At a robot's elbow, one shaft joins a fork, the arm that swings in it and a levelling plate outside it. From the seat in the fork's near cheek, a recess 212 mm wide, the cheeks are bored 140 mm at 0–60 and 380–440 mm. Four taper bearings of 120 mm bore sit at 85–123, 317–355, 467–505 and 512–550 mm, the first two in the arm, the others in the plate. A seal for a 140 mm shaft runs at 71–83 mm. A loose sleeve, 140 mm outside, fills 355–467 mm. An M115 × 2 bearing nut, 19 mm thick and glued on its thread, sets all four bearings, and a cap closes the space at 574 mm. The arm loads the shaft with about 150 kN, nearly all through its near bearing, as some 90 kN of it come from the drive rod, which pulls the arm's tail at 3 mm. The plate loads the shaft with up to 50 kN, which acts at 606 mm. The shaft stays still in the fork and must go in from the near side. Thirty a year.

Going in from one side means that the shaft may only get thinner along its length. It starts with a 210 mm flange, 22 mm thick, held by eight sunk M12 screws. A 140 mm seat follows to 85 mm; it fills the near cheek, carries the seal, and its shoulder backs the first bearing. From there one 120 mm journal runs under all four bearings and the sleeve, which makes up the diameter in the far cheek. It is ground 0.02 mm over size to grip the bearings. A 4 mm groove before the thread lets the nut reach the last one.

Taken between the cheeks' middles, with all of its load on the near bearing, the arm gives 150 kN × 74 mm × 306/380 = 8.9 kN·m, or 53 MPa in 120 mm. The plate's load, 196 mm past the far cheek's middle, gives up to 58 MPa there, and both together give at most 64 MPa. Turned 42CrMo4, bought quenched and tempered, has plenty in hand, so the bearings set the diameter and not the strength.

CAD program (FreeCAD, mm):

```python
"""Elbow shaft. Its flange bears on z = 0, the seat in the near cheek, and its shank points down: 85 mm in the brief is z = -85."""

import math
import FreeCAD as App
import Part
from FreeCAD import Vector

SLIP, PRESS = 0.04, 0.02  # off the shaft of a slip fit, and on that of a press fit
LEAD = 1  # lead-in chamfer
BREAK = 0.3
CLEARANCE = {12: 13.5}
COUNTERBORE = {12: 20}
BEARING_BORE, BEARING_WIDTH = 120, 38  # 32024
NUT_THREAD, NUT_PITCH, NUT_HEIGHT = 115, 2, 19  # KM 23
SEAT, SEAL_WIDTH = 140, 12
FLANGE, FLANGE_T = 210, 22
PIN_CIRCLE, PIN_SCREW, SCREWS = 176, 12, 8
GAP, EYE, SUNK = 12, 106, 8
RELIEF = 4  # width of the groove behind a pin's thread
FORK_FACE = 220
UPPER_HUB_Y = 150

HUB_DEPTH = 3 + SEAL_WIDTH + BEARING_WIDTH  # of a hub's seat that holds a seal before its bearing
TRIANGLE_HUB_Y = FORK_FACE + GAP + EYE
ELBOW_CONE = UPPER_HUB_Y - HUB_DEPTH + BEARING_WIDTH
SHOULDER = FORK_FACE - ELBOW_CONE
NUT_Z = FORK_FACE + TRIANGLE_HUB_Y - SUNK


def pin_outline():
    """Flange, seat (on which the seal runs), journal, relief and thread."""
    seat, journal = (SEAT - SLIP) / 2, (BEARING_BORE + PRESS) / 2
    thread, root = NUT_THREAD / 2, NUT_THREAD / 2 - 0.75 * NUT_PITCH
    relief, tip = 1 + RELIEF - NUT_Z, -NUT_Z - NUT_HEIGHT - 2
    return [
        (0, FLANGE_T), (FLANGE / 2 - 2, FLANGE_T), (FLANGE / 2, FLANGE_T - 2), (FLANGE / 2, 0),
        (seat, 0), (seat, LEAD - SHOULDER), (seat - LEAD / 2, -SHOULDER),
        (journal, -SHOULDER), (journal, relief + LEAD), (journal - LEAD, relief),
        (root, relief), (root, relief - RELIEF),
        (thread, relief - RELIEF), (thread, tip + 1.5), (thread - 1.5, tip), (0, tip),
    ]


def pin_holes():
    """Counterbored screw holes through the flange, with a chamfer at the mouth."""
    drill, head = CLEARANCE[PIN_SCREW] / 2, COUNTERBORE[PIN_SCREW] / 2
    floor, mouth = FLANGE_T - PIN_SCREW - 1, FLANGE_T - BREAK
    cuts = []
    for k in range(SCREWS):
        angle = math.radians((k + 0.5) * 360 / SCREWS)
        x, y = PIN_CIRCLE / 2 * math.cos(angle), PIN_CIRCLE / 2 * math.sin(angle)
        cuts += [
            Part.makeCylinder(drill, floor + 1, Vector(x, y, -1)),
            Part.makeCylinder(head, mouth - floor, Vector(x, y, floor)),
            Part.makeCone(head, head + BREAK, BREAK, Vector(x, y, mouth)),
        ]
    return cuts


points = [Vector(x, 0, z) for x, z in pin_outline()]
profile = Part.Face(Part.makePolygon(points + points[:1]))
pin = Part.makeSolid(profile.revolve(Vector(0, 0, 0), Vector(0, 0, 1), 360))

result = pin.cut(pin_holes())
Part.show(result)
```
